Where the output shaft of a small RC servo leaves its ABS cover, it needs a bearing close under the horn. 100,000 a year, at a price well below a ball bearing's.

Datum: the cover's inner face on the shaft's axis, z outward.
- Seat in the cover: 9.92 mm across, z 0 to 2.0 mm, with a 0.3 mm x 45 degree lead-in at its mouth (10.52 mm across at z 0); beyond it the hole narrows to 6.5 mm.
- Shaft: acetal, 5.93 mm across, with a 7.3 mm shoulder at z -0.1 mm.
- Load: up to 40 N sideways with the servo stalled.
- Motion: 95 degrees each way, at up to 400 degrees a second, greased.
- It is pushed in by hand press from inside and must stay put.

At 67 rpm and 40 N a plain bearing is enough. Bronze powder, pressed and sintered, then sized inside and outside, gives a round bore without turning each piece.

The ring is 10.0 mm outside, so it presses into the seat with 0.08 mm of interference on the diameter. Its 6.0 mm bore leaves the acetal shaft 0.07 mm of play, since acetal grows a little in a bronze ring that doesn't. It is 2.0 mm long and ends flush with the cover's inner face.

Each edge has a 0.2 mm chamfer that ends in a 0.15 mm flat land, because a punch can't run out to a feather edge. That leaves 1.6 mm of straight bore: 40 / (6 x 1.6) = 4.2 MPa.

CAD program (build123d, mm):

```python
"""Bush."""

from build123d import *

BUSH_D, BUSH_BORE, BUSH_L, BUSH_EDGE, BUSH_LAND = 10.0, 6.0, 2.0, 0.2, 0.15
outer = BUSH_D
bore = BUSH_BORE

half = BUSH_L / 2
with BuildPart() as ring:
    with BuildSketch(Plane.XZ):
        with Locations(((outer + bore) / 4, half)):
            Rectangle((outer - bore) / 2, BUSH_L - 2 * BUSH_EDGE)
        with Locations(((BUSH_D + BUSH_BORE) / 4, half)):
            for turn in (0, 180):
                with Locations(Location((0, 0), turn) * Pos(0, half - BUSH_EDGE)):
                    Trapezoid((BUSH_D - BUSH_BORE) / 2 - 2 * BUSH_LAND, BUSH_EDGE, 45, align=(Align.CENTER, Align.MIN))
    revolve(axis=Axis.Z)

result = ring.part
```
